Design the fixed hub that carries a drive wheel and lets the motor lie inside it. Distances run along the axle from the wheel's middle plane, positive toward the gear plate.

The wheel turns on two thin-section bearings, 120 x 150 x 16 mm, at -40 to -24 and -2 to 14, with a loose spacer between them. Their outer rings turn with the wheel. The gear plate offers a seat 128.05 mm across and 3 mm deep, with its floor at 49, and six 6.6 mm holes on a 115 mm circle. The motor, 100 mm across, is fixed to the same plate and reaches back through the hub to -91. A turning pinion passes 66.4 mm from the axle between 23 and 43.

The wheel carries 3 kN and can scrub sideways with 2.1 kN at 125 mm radius. Two per vehicle, 24 a year.

With a 100 mm motor inside and 120 mm bearings outside, the hub can only be a thin sleeve. I bore it to 104 mm, which leaves 2 mm round the motor and an 8 mm wall under the bearings. It is turned from thick S355 tube in two chuckings.

The bearing seat is 119.98 mm. The load stands still on the inner rings, so they may slide on; the press fit belongs in the wheel. At 14 the hub steps up to 128 mm, and that shoulder stops the inner ring. A circlip groove at the free end, 116 mm across, closes the stack.

The 128 mm end also centres in the gear plate and clears the pinion by 2.4 mm. Six M6 threads, 20 mm deep, take the screws. Weight and scrub together make 3 x 49 + 2.1 x 125 = 410 N m, or 4 x 410 / (6 x 0.115) = 2.4 kN on the worst screw. Scrub away from the plate also pulls straight at all six, with 2.1 / 6 = 0.35 kN each, which brings the worst to 2.7 kN.

The model, in build123d:

```python
"""Hub."""

import math
from build123d import *

WHEEL_BEARING, WHEEL_BEARINGS_AT = (120, 150, 16), (-40, -2)
HUB_BORE, HUB_D, HUB_SEAT, HUB_SCREWS, HUB_GROOVE = 104, 128, 49, 115, (116, -44.15, 4.15)
EASY = 0.02  # the seat is so much under the bearings' bore, and their inner rings slide on (g6)
LOW = (Align.CENTER, Align.CENTER, Align.MIN)


def circle_of(d, count, first=0):
    return [(d / 2 * math.cos(a), d / 2 * math.sin(a)) for a in (math.radians(first + 360 * k / count) for k in range(count))]


def drum(d, z0, z1, at=((0, 0),), on=Plane.XY, mode=Mode.ADD):
    with Locations(*[on.location * Pos(x, y, min(z0, z1)) for x, y in at]):
        Cylinder(d / 2, abs(z1 - z0), align=LOW, mode=mode)


def holes(d, z0, z1, at=((0, 0),), on=Plane.XY):
    drum(d, z0, z1, at, on, Mode.SUBTRACT)


def outline(points, on=Plane.XY):
    with BuildSketch(on) as sketch:
        Polygon(*points, align=None)
    return sketch.sketch


def steps(start, outside, inside=(), edge=0.5):
    """Half section (r, z) of a turned piece with its edges chamfered. A step is (diameter, the z at which it ends), a cone (diameter, diameter, z)."""
    def side(rows):
        points, z = [], start
        for row in rows:
            points += [p for p in ((row[0] / 2, z), (row[-2] / 2, row[-1])) if p not in points]
            z = row[-1]
        return points

    sharp, points = side(outside) + side(inside or [(0, outside[-1][-1])])[::-1], []
    for a, b, c in zip(sharp[-1:] + sharp, sharp, sharp[1:] + sharp[:1]):
        u, v = Vector(*a) - Vector(*b), Vector(*c) - Vector(*b)
        if b[0] and edge and abs(u.dot(v)) < 1e-9 and v.cross(u).Z > 0:
            cut = min(edge, 0.5 * u.length, 0.5 * v.length)
            points += [(b[0] + w.X * cut / w.length, b[1] + w.Y * cut / w.length) for w in (u, v)]
        else:
            points.append(b)
    return points


def spin(section):
    revolve(outline(section, Plane.XZ), Axis.Z)


def groove(d, z, width):
    revolve(outline([(d / 2, z), (d, z), (d, z + width), (d / 2, z + width)], Plane.XZ), Axis.Z, mode=Mode.SUBTRACT)


HUB = steps(-50, [(WHEEL_BEARING[0] - EASY, WHEEL_BEARINGS_AT[1] + WHEEL_BEARING[2]), (HUB_D, HUB_SEAT)], [(HUB_BORE, HUB_SEAT)], 1)

with BuildPart() as hub:
    spin(HUB)
    groove(*HUB_GROOVE)
    holes(6, HUB_SEAT - 20, HUB_SEAT, circle_of(HUB_SCREWS, 6))

result = hub.part
```
